- Job: the soft, food-touching part of a vacuum gripper. Its three fingers close on items of 20 to 50 mm with 1.4 N each at 70 kPa, and open on venting.
- Datum: the gripper's axis, with z = 0 at the fingertips. Fingers at 90, 210 and 330 degrees.
- A soft silicone lid seats at z = 60.6, out to radius 21 mm. Its plug is 37 mm across and reaches 5 mm down.
- Lid lugs at 30, 150 and 270 degrees: to radius 19.6, 2.5 mm deep, 4.4 mm wide on top, 2 at the foot. Stop ribs end at z = 57.
- Air inside: 25 to 70 kPa of vacuum, blow-off to 1 bar. The lid joint must seal and hold 113 N.
- Food contact and washing, -10 to 80 °C; no opening toward the food.
- Within 80 mm across.
- The moulder can't strip deep undercuts.
- 10,000 a year.

One silicone moulding does the work of actuator, hinges, fingers and return spring. Silicone stays elastic over the whole temperature range and suits food. At 10,000 a year an injection mould with slides pays.

Vacuum lifts a floor 1.6 mm thick at its middle, while a wall of 4 to 5 mm stands. A 2.3 mm web ties each finger to the middle of the floor, so the finger swings in. The fingers are solid, so a cut in one doesn't open the chamber.

The mouth is a plain 38 mm bore, because a lip deep enough to hold the lid couldn't be stripped. It leaves 0.5 mm round the plug for adhesive, and a flat seat 1.7 mm wide. Three notches take the lugs with 0.1 mm of play.

Each pad has seven ribs and narrows to a blunt tip, so the three can close almost to the axis. Lifters in the core free the undercut ribs.

CAD program (FreeCAD, mm):

```python
"""Body."""

import FreeCAD as App
import Part
from FreeCAD import Vector
import math

FINGERS, FIRST_FINGER = 3, 90
SECTOR = 360 / FINGERS
TIP_IN, TIP_OUT = (31.6, 0), (32.7, 0)
STEP_FOOT, STEP_TOP, STEP_ROUND = (33.8, 5.4), (34.4, 6.1), 0.7
WRIST_OUT, KNEE = (36, 22.7), (30.5, 43.1)
ROOT_OUT, ROOT_IN = (21, 48.9), (14.4, 44.9)
WRIST_IN, WRIST_ROUND = (29.4, 22), 5
PAD_IN = (29.6, 15)
RIBS, FIRST_RIB, RIB_PITCH = 7, 0.6, 2.2
RIB_LOW, RIB_HIGH, RIB_ROUND = 0.9, 1.7, 0.55
OUTLINE_R, FLANK_DRAFT = 29, 21
TIP, BARB, NECK, FLANK_TOP = (1.6, 0), (10.3, 16.5), (5.4, 19.5), (10.3, 44)
BARB_ROUND, NECK_ROUND = 2, 1.2
KNEE_HALF, WRIST_HALF = 5.4, 3.4
FACET_EDGE = (27.2, 9.5, 44)
BARB_BACK, BARB_SIDE = (33.9, 10.2, 17.3), (32.2, 11.6, 16.3)
NECK_BACK, STEP_BACK = (33.4, 7.5, 20.1), (34.2, 3.8, 6.3)
FACET_ROUND, BEVEL_ROUND, EDGE_ROUND = 0.7, 1, 0.3
LEDGE, LEDGE_ARC = 1.7, 69
LEDGE_TOP, LEDGE_FOOT, LEDGE_ROOT = (26.3, 9.7, 44.5), (25.6, 9.4, 42.8), (18.9, 12.6, 47.7)
WEB, WEB_ROUND, WEB_ARCH = 2.3, 1, 11
WEB_KNEE, WEB_END = (9.4, 40.4), (30.4, 21.8)
ROOT_ROUND = 0.6
RIM = (21, 60.6)
SHOULDER, SHOULDER_ROUND = (22.8, 58.8), 4
BELT, BELT_ROUND = (23.9, 51.6), 3
DOME_Z, DOME_EDGE, DOME_ROUND = 41.5, (20.7, 46), 14
MOUTH_R, DRAFT = 19, 0.5  # the wall runs straight down with no lip, so that the mould's plug draws out
MOUTH_LEAD = 0.3  # leaves a flat seat 1.7 wide for the skirt of the cap
FLOOR, FLOOR_EDGE, FLOOR_ROUND = 1.6, 46.7, 2  # the thin floor folds while the wall stands
PLUG_BORE_R = 16.3
LUG_R, LUG_LENGTH, LUG_WIDE, LUG_NARROW = 19.6, 2.5, 4.4, 2  # tapered lugs between the fingers centre and clock the plug
LUG_PLAY, LUG_ROUND = 0.1, 0.5  # in the notches of the mouth
SECTOR_START = -SECTOR / 2
FIRST_LUG = FIRST_FINGER + SECTOR / 2
BETWEEN_FINGERS = SECTOR_START + FIRST_FINGER
ORIGIN, AXIS = Vector(0, 0, 0), Vector(0, 0, 1)


def nearest(shapes, *points):
    return [min(shapes, key=lambda shape: shape.distToShape(Part.Vertex(*point))[0]) for point in points]


def clean(shape):
    """Merge the faces and edges that continue one another."""
    unifier = Part.ShapeUpgrade.UnifySameDomain(shape, True, True, True)
    unifier.build()
    return unifier.shape()


def fillet(shape, radius, *points):
    """Round the edges nearest to the points."""
    return clean(shape.makeFillet(radius, nearest(shape.Edges, *points)))


def path(points, rounds={}):
    """Edges through (radius, height) points; rounds gives the radius at some of the corners."""
    edges, last = [], Vector(points[0][0], 0, points[0][1])
    for before, corner, after in zip(points, points[1:], points[2:]):
        at = Vector(corner[0], 0, corner[1])
        if corner in rounds:
            radius = rounds[corner]
            back = (Vector(before[0], 0, before[1]) - at).normalize()
            ahead = (Vector(after[0], 0, after[1]) - at).normalize()
            half = back.getAngle(ahead) / 2
            start, end = at + back * (radius / math.tan(half)), at + ahead * (radius / math.tan(half))
            middle = at + (back + ahead).normalize() * (radius / math.sin(half) - radius)
            edges += [Part.makeLine(last, start), Part.Arc(start, middle, end).toShape()]
            last = end
        else:
            edges.append(Part.makeLine(last, at))
            last = at
    edges.append(Part.makeLine(last, Vector(points[-1][0], 0, points[-1][1])))
    return edges


def dish(low, edge, above, radius):
    """An arc that leaves the axis level and the round from it into the wall; also where the wall starts."""
    rise = edge[1] - low
    dish_r = (edge[0] ** 2 + rise**2) / (2 * rise)
    bottom, centre = Vector(0, 0, low), Vector(0, 0, low + dish_r)
    edge = Vector(edge[0], 0, edge[1])
    up = (Vector(above[0], 0, above[1]) - edge).normalize()
    inward = Vector(-up.z, 0, up.x)
    offset = edge + inward * radius - centre
    along = offset.dot(up)
    climb = -along - math.sqrt(along**2 - offset.dot(offset) + (dish_r - radius) ** 2)
    round_centre = edge + inward * radius + up * climb
    wall = edge + up * climb
    meet = centre + (round_centre - centre).normalize() * dish_r
    dish_middle = centre + ((bottom + meet) * 0.5 - centre).normalize() * dish_r
    round_middle = round_centre + ((meet + wall) * 0.5 - round_centre).normalize() * radius
    arcs = [Part.Arc(bottom, dish_middle, meet).toShape(), Part.Arc(meet, round_middle, wall).toShape()]
    return arcs, (wall.x, wall.z)


def upright_face(edges, turn=0):
    """The face inside the edges, turned about the axis."""
    return Part.Face(Part.Wire(edges)).rotated(ORIGIN, AXIS, turn)


def midway(a, b):
    return (Vector(*a) + Vector(*b)) * 0.5


def pair(out, across, height):
    """A point on one side of a finger, and its twin on the other."""
    return [(out, across, height), (out, -across, height)]


def on_back(corner, half):
    """Where a corner of the finger's section lies, half to one side of its middle."""
    return (math.sqrt(corner[0] ** 2 - half**2), half, corner[1])


def both_sides(origin, normal):
    """A plane that faces away from the finger's middle, and its twin, as (point, normal)."""
    normal = normal if normal.y > 0 else normal * -1
    normal = normal.normalize()
    ways = pair(normal.x, normal.y, normal.z)
    return [(Vector(*at), Vector(*way)) for at, way in zip(pair(*origin), ways)]


def facets(a, b, c):
    """The flat face through three corners, and its twin."""
    return both_sides(a, (Vector(*b) - Vector(*a)).cross(Vector(*c) - Vector(*a)))


def flanks(low, high):
    """The two drafted side faces through a stretch of the finger's outline."""
    along = (Vector(*high) - Vector(*low)).normalize()
    return both_sides((OUTLINE_R, *low), Vector(-math.tan(math.radians(FLANK_DRAFT)), along.y, -along.x))


def reverse(plane):
    return (plane[0], plane[1] * -1)


def beyond(*planes, corner=0):
    """All that lies beyond the planes; corner rounds the edge where the first two meet."""
    wedge = Part.makeBox(120, 120, 120, Vector(-60, -60, -60))
    for at, way in planes:
        half_space = Part.makeBox(400, 400, 400, Vector(-200, -200, 0))
        half_space.Placement = App.Placement(at, App.Rotation(AXIS, way))
        wedge = wedge.common(half_space)
    if corner:
        ridge = planes[0][1].cross(planes[1][1]).normalize()
        edges = [e for e in wedge.Edges if e.tangentAt(e.FirstParameter).cross(ridge).Length < 1e-5]
        wedge = wedge.makeFillet(corner, edges)
    return wedge


def finger_ledge():
    """What the flanks leave standing: a thin plate that widens the finger's shoulder toward the bowl."""
    slope = (Vector(*KNEE) - Vector(*ROOT_OUT)).normalize()
    knee, root, down = Vector(*KNEE), Vector(*ROOT_OUT) - slope, Vector(slope.y, -slope.x) * LEDGE
    corners = [(p.x, p.y) for p in (knee - down, root - down, root + down, knee + down)]
    ledge = upright_face(path(corners + corners[:1]), -LEDGE_ARC / 2).revolve(ORIGIN, AXIS, LEDGE_ARC)
    ledge = clean(ledge.cut(beyond((Vector(*LEDGE_TOP), Vector(slope.x, 0, slope.y)))))
    for side in facets(LEDGE_TOP, LEDGE_FOOT, LEDGE_ROOT):
        ledge = clean(ledge.cut(beyond(side)))
    return ledge


def pad_face(height, proud=0):
    """A point on or proud of the pad's gripping face, as (radius, height)."""
    return (TIP_IN[0] + (PAD_IN[0] - TIP_IN[0]) * height / PAD_IN[1] - proud, height)


def rib_outline():
    """Crest and valley of each rib, from the tip upward."""
    corners = []
    for k in range(RIBS):
        height = FIRST_RIB + k * RIB_PITCH
        corners += [pad_face(height, RIB_LOW + (RIB_HIGH - RIB_LOW) * k / (RIBS - 1)), pad_face(height + RIB_PITCH / 2)]
    return corners


def finger_blade():
    """Shank and ribbed arrowhead pad of a finger that lies toward +x."""
    knee, wrist = on_back(KNEE, KNEE_HALF), on_back(WRIST_OUT, WRIST_HALF)
    shank_facets = facets(knee, wrist, FACET_EDGE)
    barb_bevels = facets(wrist, BARB_BACK, NECK_BACK)
    ledge, ribs = finger_ledge(), rib_outline()
    corners = [TIP_IN, TIP_OUT, STEP_FOOT, STEP_TOP, WRIST_OUT, KNEE, ROOT_OUT, ROOT_IN, WRIST_IN, *reversed(ribs), TIP_IN]
    rounds = {rib: RIB_ROUND for rib in ribs}
    rounds.update({WRIST_IN: WRIST_ROUND, STEP_FOOT: STEP_ROUND, STEP_TOP: STEP_ROUND})
    blade = upright_face(path(corners, rounds), SECTOR_START).revolve(ORIGIN, AXIS, SECTOR)
    # Outline: point, barbs, neck and shank.
    for side in flanks(TIP, BARB):
        blade = clean(blade.cut(beyond(side)))
    for barb, flank in zip(flanks(BARB, NECK), flanks(NECK, FLANK_TOP)):
        waste = clean(beyond(barb, flank, corner=NECK_ROUND).cut(ledge))
        blade = clean(blade.cut(waste))
    blade = fillet(blade, BARB_ROUND, *pair(OUTLINE_R + 0.5, *BARB))
    # Back: the shank's facets run out on the barbs, and the pad's edges are bevelled.
    for flank, facet, bevel in zip(flanks(NECK, FLANK_TOP), shank_facets, barb_bevels):
        waste = clean(beyond(bevel).cut(beyond(reverse(facet), reverse(flank), corner=FACET_ROUND)))
        waste = clean(waste.cut(ledge))
        blade = clean(blade.cut(waste))
    for bevel in facets(BARB_BACK, BARB_SIDE, STEP_BACK):
        blade = clean(blade.cut(beyond(bevel)))
    blade = fillet(blade, BEVEL_ROUND, *pair(*midway(BARB_BACK, STEP_BACK)))
    # Broken edges round the gripping face, along the pad and over the knee.
    inner = pair(WRIST_IN[0] - 1, NECK[0], WRIST_IN[1])
    outer = pair(TIP_OUT[0], (TIP[0] + BARB[0]) / 2 + 1, BARB[1] / 2)
    barbs = pair(*BARB_SIDE) + pair(*midway(BARB_BACK, BARB_SIDE))
    blade = fillet(blade, EDGE_ROUND, *inner, *outer, *barbs)
    return fillet(blade, EDGE_ROUND, on_back(KNEE, 0), *pair(*midway(knee, FACET_EDGE)), *pair(*midway(knee, wrist)))


def finger_web():
    """The short arm of the bell crank: it ties the shank to the middle of the floor."""
    start = (0, WEB_KNEE[1])
    corners = [start, WEB_KNEE, WEB_END, (WEB_END[0], WRIST_IN[1] + WEB), ROOT_OUT, (0, ROOT_OUT[1]), start]
    side = upright_face(path(corners, {WEB_KNEE: WEB_ARCH}))
    web = side.translated(Vector(0, -WEB / 2, 0)).extrude(Vector(0, WEB, 0))
    # The rounds run on along the whole underside.
    return fillet(web, WEB_ROUND, *pair(WEB_KNEE[0], WEB / 2, WEB_KNEE[1]))


def lug(reach, play=0):
    """A lug of the plug that lies toward +x; with play, its notch in the mouth."""
    top, foot = RIM[1], RIM[1] - LUG_LENGTH - play
    wide, narrow = LUG_WIDE / 2 + play, LUG_NARROW / 2 + play
    corners = [(-wide, top), (-narrow, foot), (narrow, foot), (wide, top), (-wide, top)]
    face = upright_face(path(corners, {(-narrow, foot): LUG_ROUND, (narrow, foot): LUG_ROUND}), 90)
    return face.translated(Vector(reach + play, 0, 0)).extrude(Vector(PLUG_BORE_R + 1 - reach, 0, 0))


def make_body():
    """The bowl and its three solid fingers, one moulding."""
    finger = clean(finger_blade().fuse(finger_web()))
    # Blend along the web.
    halfway = midway(ROOT_IN, WRIST_IN)
    finger = fillet(finger, ROOT_ROUND, *pair(halfway.x, WEB / 2, halfway.y))
    floor_edge = (MOUTH_R - (RIM[1] - FLOOR_EDGE) * math.tan(math.radians(DRAFT)), FLOOR_EDGE)
    notch = lug(LUG_R, play=LUG_PLAY)
    # Bowl: shoulder, flank, belt and domed underside.
    dome, flank_foot = dish(DOME_Z, DOME_EDGE, BELT, DOME_ROUND)
    wall = path(
        [flank_foot, BELT, SHOULDER, RIM, (0, RIM[1]), (0, DOME_Z)],
        {SHOULDER: SHOULDER_ROUND, BELT: BELT_ROUND},
    )
    bowl = upright_face(dome + wall, BETWEEN_FINGERS).revolve(ORIGIN, AXIS, 360)
    places = [FIRST_FINGER + k * SECTOR for k in range(FINGERS)]
    body = clean(bowl.multiFuse([finger.rotated(ORIGIN, AXIS, place) for place in places]))
    # Blends where the shoulders and ledges leave the dome, then along the flanks and webs.
    out, across, height = LEDGE_ROOT
    shoulders = [(ROOT_OUT[0] + 1, 0, ROOT_OUT[1]), *pair(out - LEDGE, across, height), *pair(out - 1, across - 3, height - LEDGE)]
    webs = pair(ROOT_IN[0] / 2, WEB / 2, DOME_Z + ROOT_ROUND)
    for roots in (shoulders, webs):
        points = [App.Rotation(AXIS, place).multVec(Vector(*root)) for place in places for root in roots]
        body = fillet(body, ROOT_ROUND, *points)
    # Vacuum cavity, shut toward the food.
    mouth = (MOUTH_R, RIM[1] - MOUTH_LEAD)
    floor, wall_foot = dish(DOME_Z + FLOOR, floor_edge, mouth, FLOOR_ROUND)
    wall = path([wall_foot, mouth, (MOUTH_R + MOUTH_LEAD, RIM[1]), (0, RIM[1]), (0, DOME_Z + FLOOR)])
    cavity = upright_face(floor + wall).revolve(ORIGIN, AXIS, 360)
    body = clean(body.cut(cavity))
    # Notches for the lugs of the cap.
    notches = [notch.rotated(ORIGIN, AXIS, FIRST_LUG + k * SECTOR) for k in range(FINGERS)]
    return clean(body.cut(notches))


result = make_body()
Part.show(result)
```
